- Leads eight wires out through the side of a motor's cast end bell, closes the opening and passes a pull on the wires to the bell.
- Datum: the stator's rear face, on the axis; distances run rearward.
- Bell wall: radius 26.4 to 28.5 mm. Its notch is 8 mm wide at the floor, 6.2 mm back, and widens 6° a side to the rim, 2 mm ahead of the datum.
- Stator: radius 27 mm, filling the inner part of those 2 mm.
- A circuit board, radius 25.5 mm, lies 8 mm back.
- Wires: a bundle 5 mm wide and 2.6 high, its middle 3.4 mm back, already soldered at the inner end.
- A cable tie, 2 mm wide, lies round it inside radius 24.6. Its 3.6 mm head overhangs outward by 0.8. The head stands behind the bundle, 4.7 to 7.5 mm back, and 0.6 to 4.2 mm to one side of the middle (-y in the program).
- Case up to 95 °C, indoors. Yearly need: 20,000.

The wires are soldered before the grommet goes on, so it could be threaded only over their eight free ends and drawn along 300 mm of wire. To save that, a 0.5 mm slit runs from the window to the rear side and opens to take them in; the tapered notch then closes it.

- NBR bears 95 °C and moulds in one piece.
- The nose is 0.45 mm larger than the notch at both sides and at the floor, so it seals by squeeze.
- The window is 4.8 × 2.4 mm and grips the bundle by 0.1 a side.
- Inside, a flange 11.8 mm wide overlaps the wall by at least 1.2 mm on each side of the notch. The tie bears on the flange, and the flange on the bell.
- The flange is 8.2 mm high for the 8 mm between stator and board, over the 7.25 mm of its width that the slit and the recess for the tie's head leave, so it stays put during assembly.
- A recess 0.9 mm deep takes the overhang of the tie's head. From the notch's floor rearward, 6.2 to 8.2 mm back, it goes right through the flange. At 0.9 mm deep there too, it would leave rubber at most 0.65 mm thick rearward of the nose, running out to nothing at the rear corner, where it would not fill or would tear. Through the opening, the tie's head stops against the bell's wall, which it overlaps by 1.3 mm.
- An outer lip fills the notch over the stator's edge.

The part in CadQuery (millimetres):

```python
"""Grommet. Its flange stands between stack and board, and bears on the bell's wall; the tapered notch closes its slit. Drawn in the rear bell's frame, the notch on +x: z = 0 is the bell's back, the stator's rear face lies at z = 14, and rearward is -z."""

import math
import cadquery as cq

BELL_D = 57  # at the rims
REAR_L = 16
DRAFT_OUT, DRAFT_IN = 1, 2
ROOM_D = 52.9  # inside, at the shoulder that the stack bears on
SPIGOT = 2  # how far the stack enters each bell
CAST_R = 0.8
LEAD_IN = 0.3
NOTCH_W, NOTCH_L, NOTCH_TAPER = 8, 8.2, 6  # its mouth is wider than the grommet's nose
STATOR_D = 54
PLATE_T = 1.2
POST_H = 8
PHASE_D, SIGNAL_D = 1.6, 1  # AWG 20 and AWG 26
FLANGE_U, FLANGE_W, FLANGE_GRIP = 24.6, 11.8, 0.2  # the grommet's flange, squeezed between stack and board
GROMMET_GRIP, LEAD_SQUEEZE, SLIT = 0.45, 0.1, 0.5  # its oversize in the notch, its grip a side on the bundle, and the slit that takes the leads in
STRAP_W = 2
STRAP_T = 0.9
LOCK_HEAD = 3.6
LOCK_WALL = 0.8
BUNDLE_W, BUNDLE_H, BUNDLE_Z = 5 * SIGNAL_D, PHASE_D + SIGNAL_D, PLATE_T + STRAP_T  # five thin leads on three thick ones, from the stack's end


def tan(degrees):
    return math.tan(math.radians(degrees))


def revolved(points):
    """A half section through (radius, z) corners, revolved about z."""
    return cq.Workplane("XZ").polyline(points).close().revolve(360, (0, 0, 0), (0, 1, 0))


def outer_r(below_rim):
    return BELL_D / 2 - below_rim * tan(DRAFT_OUT)


def inner_r(below_rim):
    return ROOM_D / 2 - (below_rim - SPIGOT) * tan(DRAFT_IN)


def notch_outline(rise):
    """The notch for the grommet, across the wall, from its floor up by rise."""
    flare, floor = rise * tan(NOTCH_TAPER), REAR_L - NOTCH_L
    corners = [(-NOTCH_W / 2, floor), (NOTCH_W / 2, floor), (NOTCH_W / 2 + flare, floor + rise), (-NOTCH_W / 2 - flare, floor + rise)]
    outline = cq.Wire.makePolygon([cq.Vector(FLANGE_U, y, z) for y, z in corners], close=True)
    return outline.fillet2D(CAST_R, [v for v in outline.Vertices() if v.Z < floor + rise / 2])


def grommet_window():
    """In the rear bell's frame: the bundle's way through the grommet, the slit by which it goes in, and the room for the cable tie's head."""
    middle = REAR_L - SPIGOT - BUNDLE_Z - BUNDLE_H / 2
    top = middle - BUNDLE_H / 2 + LEAD_SQUEEZE
    head_w = BUNDLE_W / 2 + STRAP_T + LOCK_WALL + LEAD_SQUEEZE
    head_h = POST_H - BUNDLE_H
    bundle = (
        cq.Workplane("YZ", origin=(FLANGE_U, 0, middle))
        .rect(BUNDLE_W - 2 * LEAD_SQUEEZE, BUNDLE_H - 2 * LEAD_SQUEEZE)
        .extrude(BELL_D / 2 - FLANGE_U)
        .edges("|X")
        .fillet(SIGNAL_D / 2)
    )
    slit = (
        cq.Workplane("YZ", origin=(FLANGE_U, 0, middle - POST_H / 2))
        .rect(SLIT, POST_H)
        .extrude(BELL_D / 2 - FLANGE_U)
    )
    head = cq.Workplane("XY", origin=(FLANGE_U, -head_w, top - head_h)).box(
        (LOCK_HEAD - STRAP_W) / 2 + LEAD_SQUEEZE, head_w, head_h, centered=False
    )
    # from the notch's floor rearward, right through the flange to the bell's wall
    way = cq.Workplane("XY", origin=(FLANGE_U, -head_w, REAR_L - NOTCH_L - POST_H)).box(
        inner_r(NOTCH_L) - FLANGE_U, head_w, POST_H, centered=False
    )
    return bundle.union(slit).union(head).union(way)


floor, shoulder, outside = REAR_L - NOTCH_L - GROMMET_GRIP, REAR_L - SPIGOT, outer_r(REAR_L / 2)
low = shoulder - POST_H - FLANGE_GRIP

notch = (
    cq.Workplane("YZ")
    .newObject([notch_outline(NOTCH_L)])
    .toPending()
    .offset2D(GROMMET_GRIP)
    .extrude(BELL_D)
)
plug = revolved(
    [(0, floor), (outside, floor), (outside, REAR_L), (STATOR_D / 2, REAR_L), (STATOR_D / 2, shoulder), (0, shoulder)]
).intersect(notch)

flange = revolved(
    [(0, low), (inner_r(REAR_L - low) - LEAD_IN, low), (inner_r(NOTCH_L), REAR_L - NOTCH_L), (inner_r(SPIGOT), shoulder), (0, shoulder)]
).intersect(
    cq.Workplane("XY", origin=(FLANGE_U, 0, 0)).box(BELL_D, FLANGE_W, REAR_L, centered=(False, True, False))
)

result = plug.union(flange).cut(grommet_window())
```
